Design the plate that closes a small joint motor and carries what sits above it. Zero is its seat on the housing, up is away from the motor.

- Housing: 50 mm H6 bore below the seat, 68 mm recess above, four M3 on a 59 mm circle from 67.5°.
- Rotor bearing, 26 mm outside, from -3.5 to +1.5, with a 50 N wave spring 1.2 mm high above it. The rotor turns at 3,030 rpm.
- Windings reach -1.5 between 18.8 and 22.8 mm radius. A 22 mm clutch starts at +4.7. Its 19.2 mm spacer turns below it from +1.5, and its brake star sweeps 50.5 mm across from +6 to +7.5.
- Circuit board at +18.8, 67 mm across: three M3 on 59 mm, at 50, 180 and 310°. Beside the wires at 0° it is open from x = 27 mm outward, up to y = 12.6 mm.
- Brake solenoid at +9: two M2.5 at 29.7 mm radius, 93 and 132°.
- Wires pass outside 27 mm radius: 13 mm wide at 0°, 11 mm at 278°. The bundle at 0° is tied at +23.4.

12,000 a year.

Six posts at three heights on a thin plate would waste much metal if milled, and 12,000 a year pay for a die. So it is an A380 die casting with 1.5° draft on most posts, and only the fits, holes, post tops and one post's neck are machined.

The 26 mm bearing seat and the 50 mm spigot are turned in one chucking, which keeps the rotor central in the motor. The spigot is drawn with 0.01 mm of play on the diameter; turned to h6, it has 0 to 0.032 mm in the H6 bore. Above the bearing a lip with a 20 mm hole backs the wave spring. Its top lies at +4.2, half a millimetre under the clutch.

The plate is 3.5 mm thick and 67 mm across, with countersunk holes so that the four screws stay flush. Two notches let the wires by. Beside the one at 0° stands a slim post with a 2.6 mm neck at the height of the tie, so the tie cannot slip off. The board and solenoid posts are faced to height and drilled for their threads.

The part in CadQuery (millimetres):

```python
"""Wrist bearing plate. Its seat on the housing lies at z = 8.5; up is +z, away from the motor."""

import math
import cadquery as cq

DRAFT = 1.5
GEAR_PLAY = 0.005  # on the radius, between the spigot and the housing's bore
PITCH = {2: 0.4, 2.5: 0.45, 3: 0.5, 4: 0.7, 5: 0.8, 6: 1}
CLEAR = {2: 2.4, 2.5: 2.9, 3: 3.4, 4: 4.5, 5: 5.5, 6: 6.6}
SUNK_SEAT = 5.9
BOARD_T = 1.6
CAST_STOCK = 0.6
STAR_T = 1.5
LINING_T = 0.5
CLUTCH_PLATE_T = 0.8
CLUTCH_SPRING_H = 1
CLUTCH_NUT_H = 2
SOLENOID_FEET = 10
READER_GAP = 1.6
TIE_POST_R, TIE_NECK_R, TIE_NECK_H, TIE_POST_ASIDE = 1.8, 1.3, 3, 9.6


class Joint:
    """The heights of a module's parts, stacked up from the output end."""

    def __init__(j):
        j.z_bearing = j.z_spline + j.spline_h
        j.z_hat = j.z_bearing + j.roller_h
        j.z_seat = j.z_hat + j.hat_t
        j.z_front = j.z_seat + j.seal_h + 1.5
        j.z_stack = j.z_front + j.ball_h + 2
        j.z_rear = j.z_stack + j.stack_h + 2
        j.z_plate = j.z_stack + j.stack_h + j.winding_h + 1.5
        j.z_lip = j.z_rear + j.ball_h + j.preload_h
        j.z_deck = j.z_lip + 1.5
        j.z_clutch = j.z_deck + 0.5
        j.z_star = j.z_clutch + CLUTCH_PLATE_T + LINING_T
        j.z_spring = j.z_star + STAR_T + LINING_T + CLUTCH_PLATE_T
        j.z_nut = j.z_spring + CLUTCH_SPRING_H
        j.z_thread_top = j.z_nut + CLUTCH_NUT_H
        j.z_solenoid = j.z_star + STAR_T + 1.5
        j.z_shaft_top = j.z_thread_top + 2.2
        j.z_rings = j.z_shaft_top + 3.2
        j.z_board = j.z_rings + READER_GAP
        j.z_parts = j.z_board + BOARD_T
        j.z_tie = j.z_parts + 3


class Small(Joint):
    z_spline, spline_h = -43, 6  # size 14 gear
    roller_h, hat_t = 12, 2.5
    seal_h, ball_r, ball_h, preload_h = 3, 13, 5, 1.2
    stator_r, stack_h, winding_h = 25, 14, 4
    brake_r, brake_angle = 24.5, 112.5
    plate_r, plate_circle, plate_angle, lead_angle = 33.5, 29.5, 67.5, 278
    post_circle, posts = 29.5, (50, 180, 310)
    plate_t = 3.5


SMALL = Small()


def sin(degrees):
    return math.sin(math.radians(degrees))


def cos(degrees):
    return math.cos(math.radians(degrees))


def tan(degrees):
    return math.tan(math.radians(degrees))


def polar(r, angle, z=0):
    return (r * cos(angle), r * sin(angle), z)


def angles(count, first=0):
    return [first + k * 360 / count for k in range(count)]


def turned(section):
    return cq.Workplane("XZ").polyline(section).close().revolve(360, (0, 0, 0), (0, 1, 0))


def drilled(d, depth, thread):
    """The room of a blind hole going down from the origin, tapped as deep as thread."""
    core = (d - PITCH[d]) / 2
    return turned([(0, 1), (d / 2, 1), (d / 2, -thread), (core, -thread), (core, -depth), (0, -depth - core * tan(20))])


def countersunk(depth):
    """The room of an M3 countersunk screw going down from the origin."""
    seat, hole = SUNK_SEAT / 2, CLEAR[3] / 2
    return turned([(0, 0.3), (seat + 0.3, 0.3), (hole, hole - seat), (hole, -depth), (0, -depth)])


def boss(r, z_root, z_tip, draft=DRAFT):
    """A drafted round boss with radius r at its tip."""
    return turned([(0, z_root), (r + abs(z_tip - z_root) * tan(draft), z_root), (r, z_tip), (0, z_tip)])


def solenoid_place(j):
    return cq.Location(polar(j.brake_r, j.brake_angle, j.z_solenoid), (0, 0, 1), j.brake_angle)


SOLENOID_HOLES = [(3.5, -SOLENOID_FEET, 0), (3.5, SOLENOID_FEET, 0)]


def solenoid_posts(j):
    return [(solenoid_place(j) * cq.Location(hole)).toTuple()[0][:2] for hole in SOLENOID_HOLES]


def notch_floor(j):
    return max(j.stator_r + 2, j.plate_r - 10)


def tie_post(j):
    return (notch_floor(j) + 2.2, TIE_POST_ASIDE, 0)


def wire_notches(j, z, height):
    """The ways past plate and board for the bus wires and the motor's leads."""
    notches = []
    for angle, width in ((0, 13), (j.lead_angle, 11)):
        profile = cq.Sketch().rect(2 * (j.plate_r + 2 - notch_floor(j)), width).vertices().fillet(3)
        notch = cq.Workplane("XY").placeSketch(profile).extrude(height, taper=-3)
        notches.append(notch.rotate((0, 0, 0), (0, 0, 1), angle).translate(polar(j.plate_r + 2, angle, z)))
    return notches


def plate_casting(j):
    low, top, stock = j.z_plate - CAST_STOCK, j.z_plate + j.plate_t, CAST_STOCK
    hole, spigot = j.ball_r - 3, j.z_plate - 2.5
    root_r = j.ball_r + 2.8
    section = [
        (hole, j.z_lip - stock),
        (j.ball_r - stock - 0.4, j.z_lip - stock),
        (j.ball_r - stock, j.z_rear + 0.5),
        (j.ball_r + 2.5, j.z_rear + 0.5),
        (root_r, low),
        (j.stator_r - 2, low),
        (j.stator_r - 1.7, spigot),
        (j.stator_r + stock - 0.2, spigot),
        (j.stator_r + stock, low),
        (j.plate_r, low),
        (j.plate_r - 0.2, top),
        (j.ball_r + 4, top),
        (j.ball_r + 2, j.z_deck),
        (hole + 0.2, j.z_deck),
    ]
    casting = (
        turned(section)
        .edges("%CIRCLE")
        .filter(lambda e: abs(e.radius() - root_r) < 0.01)
        .fillet(1)
    )
    for a in j.posts:
        casting = casting.union(boss(3, top - 1, j.z_board + stock).translate(polar(j.post_circle, a)))
    for x, y in solenoid_posts(j):
        casting = casting.union(boss(2.5, top - 1, j.z_solenoid + stock).translate((x, y, 0)))
    casting = casting.union(boss(TIE_POST_R, top - 1, j.z_tie + TIE_NECK_H, 1).translate(tie_post(j)))
    for notch in wire_notches(j, low, j.plate_t + 1):
        casting = casting.cut(notch)
    return casting


def plate_bore(j):
    return [(j.ball_r + 1, j.z_rear), (j.ball_r, j.z_rear + 1), (j.ball_r, j.z_lip), (j.ball_r - 4, j.z_lip)]


def plate_spigot(j):
    r = j.stator_r - GEAR_PLAY
    return [(r - 1, j.z_plate - 3), (r, j.z_plate - 2), (r, j.z_plate), (j.plate_r + 1, j.z_plate)]


j = SMALL

plate = (
    plate_casting(j)
    .cut(turned([*plate_bore(j), (j.ball_r - 4, j.z_rear)]))
    .cut(turned([*plate_spigot(j), (j.plate_r + 1, j.z_plate - 3)]))
)
for a in angles(4, j.plate_angle):
    plate = plate.cut(countersunk(6).translate(polar(j.plate_circle, a, j.z_plate + j.plate_t)))
for place in [polar(j.post_circle, a, j.z_board) for a in j.posts] + [(*post, j.z_solenoid) for post in solenoid_posts(j)]:
    plate = plate.cut(cq.Workplane("XY", origin=place).circle(3.5).extrude(2))
for a in j.posts:
    plate = plate.cut(drilled(3, 8.5, 7).translate(polar(j.post_circle, a, j.z_board)))
plate = plate.cut(cq.Workplane("XY").pushPoints(solenoid_posts(j)).circle(2.5 / 2).extrude(j.z_board))
neck = (
    cq.Workplane("XY", origin=tie_post(j))
    .workplane(offset=j.z_tie - TIE_NECK_H / 2)
    .circle(2 * TIE_POST_R)
    .circle(TIE_NECK_R)
    .extrude(TIE_NECK_H)
)
plate = plate.cut(neck)  # the tie lies in this neck, above the board

result = plate
```
